Roller-door curtains of 0.8 mm PVC-coated fabric are stiffened by tubes across their width. Each tube needs a holder on the curtain.

- Tube: 14 in diameter, 1960 long. Origin: its middle.
- Two screws stand in the tube at 967 either side of the middle. Their heads, 5.5 wide and 2.4 high, point parallel to the curtain. The holder should use them to keep the tube from sliding out.
- With those screws removed, the tube must draw out endways.
- The holder winds up with the curtain on a 76 mm drum, thousands of times.
- Load: 20 N spread along the tube from air pressure; 100 N at the middle from a person leaning on it.
- 5 to 40 °C. We need 480 a year.

Whatever holds the tube has to bend with the curtain and join to it, so it is made of the same coated fabric and welded on. A strip about 68 wide and 1960 long is formed hot round a mandrel into a loop of 14.1 inside, 0.1 over the tube. The tube slides in and out but does not rattle.

Both ends of the strip come together beside the loop. One lies flat against the curtain for 16 mm; the other bends back and overlaps it for about 9. Welded there, they close the loop and give a continuous seam along the whole tube, so 100 N at the middle is not taken by a few points.

Opposite the flap, 6 mm eyes at 967 each way take the 5.5 screw heads. They lock the tube lengthwise without any further part.

The model, in CadQuery:

```python
"""Bar pocket. A sleeve that is welded across the inside of the curtain. The heads of the bar's two screws stand in its eyes; without them the bar draws out."""

import math
import cadquery as cq

CURTAIN_T = 0.8
ROLL_PITCH = 0.85
HEM_BEND = 1
WIND_BAR_D = 14
WIND_BAR_L = 1960
POCKET_R, POCKET_FLAP, POCKET_EYE = (WIND_BAR_D + 0.1) / 2, 16, 6
SLIDER_SCREW = 13


def polar(r, angle, centre=(0, 0)):
    return (
        centre[0] + r * math.cos(math.radians(angle)),
        centre[1] + r * math.sin(math.radians(angle)),
    )


def row_of(count, pitch):
    return [(k - (count - 1) / 2) * pitch for k in range(count)]


def hem_knee(r):
    """Fabric that has gone round a core of radius r bends back to lie on itself: by this angle, about this centre."""
    reach = r + CURTAIN_T + HEM_BEND
    back = math.degrees(math.acos((ROLL_PITCH + HEM_BEND - r) / reach))
    return back, polar(reach, 180 - back)


def hem(r, flap):
    """A loop round a core about the origin, and its two ends, which stand so high and are welded on each other."""
    back, knee = hem_knee(r)
    outside = r + CURTAIN_T
    bend_outside = HEM_BEND + CURTAIN_T
    return (
        cq.Workplane("XY")
        .moveTo(r, 0)
        .lineTo(r, flap)
        .lineTo(outside, flap)
        .lineTo(outside, 0)
        .threePointArc(polar(outside, 270 - back / 2), polar(outside, 180 - back))
        .threePointArc(polar(HEM_BEND, -back / 2, knee), polar(HEM_BEND, 0, knee))
        .lineTo(knee[0] + HEM_BEND, flap)
        .lineTo(knee[0] + bend_outside, flap)
        .lineTo(knee[0] + bend_outside, knee[1])
        .threePointArc(polar(bend_outside, -back / 2, knee), polar(r, 180 - back))
        .threePointArc(polar(r, 270 - back / 2), (r, 0))
        .close()
    )


BAR_SCREWS = [(0, z) for z in row_of(2, WIND_BAR_L - 2 * SLIDER_SCREW)]

eyes = (
    cq.Workplane("XZ", origin=(0, -WIND_BAR_D / 2, 0))
    .pushPoints(BAR_SCREWS)
    .circle(POCKET_EYE / 2)
    .extrude(2, both=True)
)

result = hem(POCKET_R, POCKET_FLAP).extrude(WIND_BAR_L / 2, both=True).cut(eyes)
```
